A light robot car runs on smooth classroom floors and needs a tyre that pupils can fit by hand.

Requirements:
- Fits a rigid plastic rim 40 mm across and 13.1 mm wide. The rim has a ridge round its middle, 0.5 mm high, 3 mm wide at the base and 1.5 mm at the crest.
- Outside diameter 48 mm as made; the car's speed and ride height are worked out from it.
- Stays put without glue under 1.8 N of drive force at the tread and 22 N of radial load.
- Grips painted, tiled and wooden floors, dry, up to 40 °C.
- Yearly need: 10,000.

Grip on smooth floors and a fit by stretching both call for a soft, elastic material, so this is natural rubber, pressed in a mould.

The bore is 39.1 mm, 0.9 mm under the rim. That is a 2.3% stretch, easy by hand, and it keeps the tyre tight. A groove matching the rim's ridge stops it from walking sideways. The rubber is elastic enough to pull off the mould's core despite the groove.

The tyre is 12.5 mm wide, so the rim shows 0.3 mm on each side. Forty grooves cross the tread, 0.9 mm deep and narrowing from 1.1 mm at the surface to 0.7 mm. They run straight from side to side, so the tread draws out of the mould along the axle. The mould parts at the tread's edge, which has a 0.4 mm chamfer. At the thinnest place, between a tread groove and the ridge's groove, 3 mm of rubber remains.

The part in CadQuery (millimetres):

```python
"""Tyre."""

import cadquery as cq

TYRE_D, TYRE_W, TYRE_EDGE = 48, 12.5, 0.4
TREADS, GROOVE_W, GROOVE_DEPTH = 40, 1, 0.9
RIM_D = 40
BEAD_W, BEAD_H = 3, 0.5  # ridge that keeps the tyre on the rim
TYRE_STRETCH = 0.9  # on the diameter
WHEEL_MID = TYRE_W / 2

bore = (RIM_D - TYRE_STRETCH) / 2
groove = [(bore, BEAD_W / 2), (bore + BEAD_H, BEAD_W / 4), (bore + BEAD_H, -BEAD_W / 4), (bore, -BEAD_W / 2)]
section = [
    (bore, 0),
    (TYRE_D / 2 - TYRE_EDGE, 0),
    (TYRE_D / 2, TYRE_EDGE),
    (TYRE_D / 2, TYRE_W - TYRE_EDGE),
    (TYRE_D / 2 - TYRE_EDGE, TYRE_W),
    (bore, TYRE_W),
    *[(r, WHEEL_MID + z) for r, z in groove],
]
tyre = cq.Workplane("XZ").polyline(section).close().revolve(360, (0, 0), (0, 1))

tread = (
    cq.Workplane("XY")
    .polyline([
        (-GROOVE_DEPTH, -GROOVE_W * 0.35),
        (0.2, -GROOVE_W * 0.6),
        (0.2, GROOVE_W * 0.6),
        (-GROOVE_DEPTH, GROOVE_W * 0.35),
    ])
    .close()
    .extrude(TYRE_W)
    .val()
)
treads = (
    cq.Workplane("XY")
    .polarArray(TYRE_D / 2, 180 / TREADS, 360, TREADS)
    .eachpoint(lambda loc: tread.moved(loc))
)

result = tyre.cut(treads)
```
